In a laboratory gantry, grooved rollers run between two parallel rods, and this piece carries one roller and lets a fitter press it onto its rod, moving it at least 0.3 mm either way. It fits a reamed 8 mm hole in a 5 mm aluminium plate and holds the roller's inner ring (8 mm across, 0.5 proud of the outer ring) exactly 9 mm from the plate's face; a 4.98 mm axle passes through roller, piece and plate to an M5 lock nut and washer, tightened to 3 N m. The roller carries up to 140 N across its axle or 90 N along it, the setting must not creep, and 3,200 are needed a year.

The piece has to be a spacer, a pivot and something to turn, so I make it in one from 10 mm hexagon bar. The hexagon is 9 mm long, which sets the roller's distance, and takes an open spanner.

Below it a 7.97 mm spigot turns in the plate's hole. It is 3.5 mm long in a 5 mm plate, so the nut clamps the hexagon on the plate and not the spigot on the washer.

The 5.1 mm bore lies 0.5 mm off centre. Set with the offset along the rod, it gives 0.5 mm either way, and the spigot's wall is still 0.9 mm at its thinnest.

The roller tries to turn it with 140 x 0.5 = 70 N mm. The nut clamps with about 3 / (0.2 x 0.005) = 3,000 N, and at a friction of 0.15 and a radius of 4 mm that holds 1,800 N mm. The 10 mm washer sits on the axle, 0.5 mm off the hole's centre, so it reaches only about 0.5 mm past the plate's hole on one side and 1.5 mm on the other, and it has to be tried at that torque. The 90 N along the axle hardly change the clamping.

Stainless 303 turns well and needs no plating that would change the fits.

CAD program (CadQuery, mm):

```python
"""Long eccentric."""

import math

import cadquery as cq

LEAD_IN = 0.3
SPACER_D = 8
LONG_SPACER = 9
ECCENTRIC_AF = 10
ECCENTRIC_THROW = 0.5
ECCENTRIC_SPIGOT = 3.5

length = LONG_SPACER

r = SPACER_D / 2 - 0.015
spigot = cq.Workplane("XY").circle(r).extrude(-ECCENTRIC_SPIGOT).faces("<Z").edges().chamfer(LEAD_IN)
bush = (
    cq.Workplane("XY")
    .polygon(6, ECCENTRIC_AF / math.cos(math.pi / 6))
    .extrude(length)
    .union(spigot)
    .faces(">Z")
    .workplane(origin=(-ECCENTRIC_THROW, 0, length))
    .hole(5.1)
)

result = bush
```
